- A guide disc that keeps a 9 mm toothed belt from running off its pulley; one goes on each side.
- Pulley: 22.4 mm across its teeth. At each end a hub 18 mm across and 1 mm long carries the disc, and a lip beyond it is then spread to 19 mm to hold it.
- Belt: its back runs at 23.7 mm diameter.
- To change the belt, the shafts are moved 3 mm closer and the belt is worked off sideways over the disc.
- At assembly the pulley passes through an opening 26.6 mm wide.
- Load: only the belt's light sideways push, at 4,500 rpm.
- 10,000 a year.

The outside diameter is the one real choice here. It must stand above the belt's back at 23.7 mm, yet stay low enough for the belt to be worked over it with the shafts 3 mm closer. I take 25 mm: 0.65 mm above the belt, and 0.8 mm clear of the opening on each side.

The bore is 18.1 mm, an easy fit on the hub that the 19 mm lip still covers by 0.45 mm all round. At 1 mm thick the disc is flush with the hub's end, so the lip folds straight onto it.

A flat ring in these numbers is a press job. One compound die pierces and blanks it from 5052-H32 sheet in a single stroke, which keeps bore and rim concentric. Tumbling takes off the burr that would cut the belt.

The part in CadQuery (millimetres):

```python
"""Pulley flange."""

import cadquery as cq

FLANGE_D = 25
FLANGE_BORE = 18.1
FLANGE_T = 1

result = (
    cq.Workplane("XY")
    .circle(FLANGE_D / 2)
    .circle(FLANGE_BORE / 2)
    .extrude(FLANGE_T)
)
```
